This is the middle step of a wheel drive's gear train. It turns on a fixed 2 mm steel pin between two end stops 7.5 mm apart. Heights count from the lower stop.

- Driven by: a PA6 pinion, module 0.5, 12 teeth, profile shift +0.3, 11.25 mm away, from -0.25 to 3.5.
- Drives: a PA6 wheel, module 0.6, 36 teeth, shift -0.3, 14.4 mm away, from 3.75 to 7.25.
- All teeth have a 20° pressure angle.
- Below 3.75 mm, another pinion limits the part to a radius of 9.2 mm.

Worst torque here is 0.0625 N m, when the robot climbs a sill; normal speed is 640 rpm. The case is greased and closed. Two per robot: 200,000 a year.

The centre distances fix the teeth: 33 of module 0.5 on the wheel and 12 of module 0.6 on the pinion. Both are moulded in one piece, so no joint has to carry the torque. Acetal suits the PA6 mates, since unlike plastics wear less on each other.

A 12-tooth pinion would be undercut at the root without a profile shift of about 0.3, so it has +0.3. The wheel has -0.3 to match its driver. Its tip radius of 8.6 mm clears the neighbouring pinion. The teeth are thinned for 0.15 module of backlash in each pair.

The pinion's teeth carry 0.0625 / 0.0036 = 17 N over 3.5 mm of width. With a form factor of 0.27 that is about 31 MPa, at peak only. The bore is 2.1 mm, 0.1 mm over the pin, and the gear has 0.25 mm of play at each end.

The model, in build123d:

```python
"""Second gear. The lower stop lies at z = 5.75."""

from functools import cache
from math import acos, cos, degrees, pi, radians, sin, tan
from build123d import *

SIDES = (1, -1)  # the two flanks of a tooth
DRAFT = 0.6


def polar(radius, angle, at=(0, 0)):
    return at[0] + radius * cos(radians(angle)), at[1] + radius * sin(radians(angle))


STAGES = [(0.7, 12, 32), (0.6, 12, 36), (0.5, 12, 33), (0.5, 12, 33)]  # module, pinion, wheel, from the axle back to the motor
SHIFT = 0.3
LEVEL_B = (6, 9)
LEVEL_C = (9.5, 13)
CASE_DEPTH = 13.5
PIN_D = 2
ADD = Mode.ADD
CUT = Mode.SUBTRACT


def discs(diameter, *points):
    with BuildSketch(mode=Mode.PRIVATE) as sketch:
        with Locations(*(points or [(0, 0)])):
            Circle(diameter / 2)
    return sketch.sketch


def prism(sketch, start, end, taper=DRAFT, on=Plane.XY):
    """Solids extruded from one level to another; they narrow by the taper on their way."""
    base, way = on.offset(start), on.z_dir * (1 if end > start else -1)
    solids = extrude(base * sketch, abs(end - start), dir=way, mode=Mode.PRIVATE).solids()
    if taper:
        solids = [solid.draft([f for f in solid.faces() if abs(f.normal_at().dot(way)) < 0.01], Plane(base.origin, z_dir=way), taper) for solid in solids]
    return Part(solids)


def pad(sketch, start, end, taper=DRAFT, on=Plane.XY, mode=ADD):
    add(prism(sketch, start, end, taper, on), mode=mode)


def pocket(sketch, start, end, taper=DRAFT, on=Plane.XY):
    pad(sketch, start, end, taper, on, CUT)


def bore(diameter, points, start, end, on=Plane.XY):
    pocket(discs(diameter, *points), start, end, 0, on)


def gear_teeth(module, count, shift):
    """20 degree involute teeth with 0.15 module of backlash a pair; one tooth points along +x."""
    pitch = module * count / 2
    base, tip, root = pitch * cos(radians(20)), pitch + module * (1 + shift), pitch - module * (1.25 - shift)
    involute = lambda r: tan(acos(min(base / r, 1))) - acos(min(base / r, 1))
    half = lambda r: degrees(module * (pi / 2 + 2 * shift * tan(radians(20)) - 0.075) / (2 * pitch) + involute(pitch) - involute(r))
    flank = [max(base, root) + (tip - max(base, root)) * part for part in (0, 0.45, 1)]
    edges, step = [], 360 / count
    for turn in (k * step for k in range(count)):
        for hand in SIDES:
            edges.append(Edge.make_three_point_arc(*[polar(r, turn + hand * half(r)) for r in flank]))
            if root < base:
                edges.append(Edge.make_line(polar(root, turn + hand * half(base)), polar(base, turn + hand * half(base))))
        edges.append(Edge.make_line(polar(tip, turn - half(tip)), polar(tip, turn + half(tip))))
        edges.append(Edge.make_line(polar(root, turn + half(flank[0])), polar(root, turn + step - half(flank[0]))))
    return Sketch([Face(Wire(edges))])


def pinion_teeth(stage):
    return gear_teeth(STAGES[stage][0], STAGES[stage][1], SHIFT)


def wheel_teeth(stage):
    return gear_teeth(STAGES[stage][0], STAGES[stage][2], -SHIFT)


def compound_gear(wheel, wheel_levels, pinion, pinion_levels):
    with BuildPart() as part:
        pad(wheel, *wheel_levels, 0)
        pad(pinion, *pinion_levels, 0)
        bore(PIN_D + 0.1, [(0, 0)], 0, CASE_DEPTH)
    return part.part


@cache
def make_second_gear():
    return compound_gear(wheel_teeth(2), LEVEL_B, pinion_teeth(1), (LEVEL_B[1], LEVEL_C[1]))


result = make_second_gear()
```
